The hub carries a gearbox's toothed bronze ring and passes its torque to the customer's shaft. Use the ring's middle plane as datum.

- Customer's shaft: 45 mm, with a 14 mm key, through a seat 170 mm long and centred on the datum.
- Two ball bearings: 70 mm bore, 20 mm wide, inner faces 44 mm either side.
- Two seal lips: 70 mm, between 73 and 83 mm either side.
- Bronze ring: 156 mm bore, 38 mm wide, with twenty M8 threads on 172 mm in one side face.

Torque is 1,050 N m at 35 rpm, and 2,390 N m in a jam, both ways. Side load is up to 10 kN at either mouth. The oil reaches 85 °C. Plan for 3,000 a year.

Ductile iron casts to this stepped shape and is tougher at the keyway's corners than grey iron. The hub is sand-cast round a core, turned, broached and honed. The bearing seats and seal tracks are ground in one holding.

A seat of 156.08 mm centres the bronze ring with a 0.08 mm press. Heat takes most of that away, so a 10 mm flange beside the seat carries the torque by friction. Twenty M8 screws at about 22 kN each give 20 x 22 kN x 0.1 x 0.086 m = 3,800 N m. With three tenths lost to settling, 2,650 N m remain against the 2,390 of a jam.

The middle of the bore is left as cast at 56 mm, so only about 55 mm at each end needs finishing. A full-length key then sees about 250 MPa in a jam. The seal tracks are 0.04 mm under 70, so the bearings slip over them.

CAD program (FreeCAD, mm):

```python
"""Wheel hub."""

import math

import FreeCAD as App
import Part
from FreeCAD import Vector

HUB_D = 70
BALL_W = 20
PRESS, TRACK_PLAY = 0.02, 0.04  # bearings sit on m6 and in H7, and slip over the h9 seal tracks
STOCK = 2.5
BLEND = 3
WALL = 7
SPIGOT_Z = 85
BALL_Z = 44
BALL_BACK = BALL_Z + BALL_W
HUB_SEAT_R, HUB_TRACK_R = (HUB_D + PRESS) / 2, (HUB_D - TRACK_PLAY) / 2
SCREW_CLEAR = 9
BORE_D = 45.01
KEY_W = 14
KEY_R = 26.3
RELIEF_R, RELIEF_Z = 28, 24
HUB_SHOULDER_R, DISC_R, DISC_T, HUB_PARTING = 40.5, 94, 10, 22
RIM_BORE = 156
RIM_PRESS = 0.08
RIM_SEAT_L = 25
RIM_W = 38
RIM_SCREWS = (86, 20, 0)
HUB_JOURNAL = [(HUB_SEAT_R, BALL_Z), (HUB_SEAT_R, BALL_BACK), (HUB_TRACK_R, BALL_BACK + 2), (HUB_TRACK_R, SPIGOT_Z - 2), (HUB_TRACK_R - 1, SPIGOT_Z)]
RIM_SEAT = [(RIM_BORE / 2 - 1, RIM_W / 2 - RIM_SEAT_L), ((RIM_BORE + RIM_PRESS) / 2, RIM_W / 2 - RIM_SEAT_L + 3), ((RIM_BORE + RIM_PRESS) / 2, RIM_W / 2), (DISC_R + 1, RIM_W / 2)]


def turned(outline, blends=(), radius=BLEND):
    """A body of revolution about z from (r, z) corners; those listed in blends are rounded."""
    points = [Vector(r, 0, z) for r, z in outline]
    corners = []
    for k, p in enumerate(points):
        if k in blends:
            before = (points[k - 1] - p).normalize()
            after = (points[(k + 1) % len(points)] - p).normalize()
            half = before.getAngle(after) / 2
            setback = radius / math.tan(half)
            middle = p + (before + after).normalize() * (radius / math.sin(half) - radius)
            corners.append((p + before * setback, middle, p + after * setback))
        else:
            corners.append((p,))
    edges = []
    for corner, following in zip(corners, corners[1:] + corners[:1]):
        if len(corner) == 3:
            edges.append(Part.Arc(*corner).toShape())
        edges.append(Part.LineSegment(corner[-1], following[0]).toShape())
    section = Part.Face(Part.Wire(edges))
    return section.revolve(Vector(0, 0, 0), Vector(0, 0, 1), 360)


def hub_core(end):
    """The cored bore; its wider middle stays as cast."""
    r = BORE_D / 2 - 3
    return turned([(0, -end), (r, -end), (r, -RELIEF_Z - 8), (RELIEF_R, -RELIEF_Z), (RELIEF_R, RELIEF_Z), (r, RELIEF_Z + 8), (r, end), (0, end)], [3, 4])


def hub_casting():
    end, web, tip, seat = SPIGOT_Z + STOCK, HUB_PARTING - DISC_T / 2, RIM_W / 2 - RIM_SEAT_L, RIM_BORE / 2
    front, back = RIM_W / 2 - STOCK, RIM_W / 2 + DISC_T + STOCK
    journal = [(HUB_SHOULDER_R - 0.5, BALL_Z + STOCK), (HUB_D / 2 + 3, BALL_Z + 2 * STOCK), (HUB_D / 2 + 2, end), (0, end)]
    disc = [(HUB_SHOULDER_R + 1, web), (seat - WALL - 1, web), (seat - WALL, tip), (seat + 2, tip), (seat + STOCK, front), (DISC_R - 0.3, front), (DISC_R, HUB_PARTING),
            (DISC_R - 0.3, back), (seat, back), (seat - 4, web + DISC_T), (HUB_SHOULDER_R, web + DISC_T)]
    return turned([*disc, *journal, *[(r, -z) for r, z in journal[::-1]]], [0, 1, 4, 9, 10], 4)


back = RIM_W / 2 + DISC_T
end = [(HUB_SHOULDER_R + 5, BALL_Z), *HUB_JOURNAL, (BORE_D / 2 + 1, SPIGOT_Z), (BORE_D / 2, SPIGOT_Z - 1)]
hub = hub_casting()
hub = hub.common(turned([(RIM_SEAT[0][0], -BALL_Z), *RIM_SEAT, (DISC_R + 1, back), (HUB_SHOULDER_R + 5, back), *end, *[(r, -z) for r, z in end[:0:-1]]]))

screw_r, screw_count, screw_start = RIM_SCREWS
for i in range(screw_count):
    angle = math.radians(screw_start + i * 360 / screw_count)
    foot = Vector(screw_r * math.cos(angle), screw_r * math.sin(angle), -SPIGOT_Z)
    hub = hub.cut(Part.makeCylinder(SCREW_CLEAR / 2, 2 * SPIGOT_Z, foot))

hub = hub.cut(hub_core(SPIGOT_Z))
hub = hub.cut(Part.makeBox(KEY_R, KEY_W, 2 * SPIGOT_Z, Vector(0, -KEY_W / 2, -SPIGOT_Z)))

result = hub
Part.show(result)
```
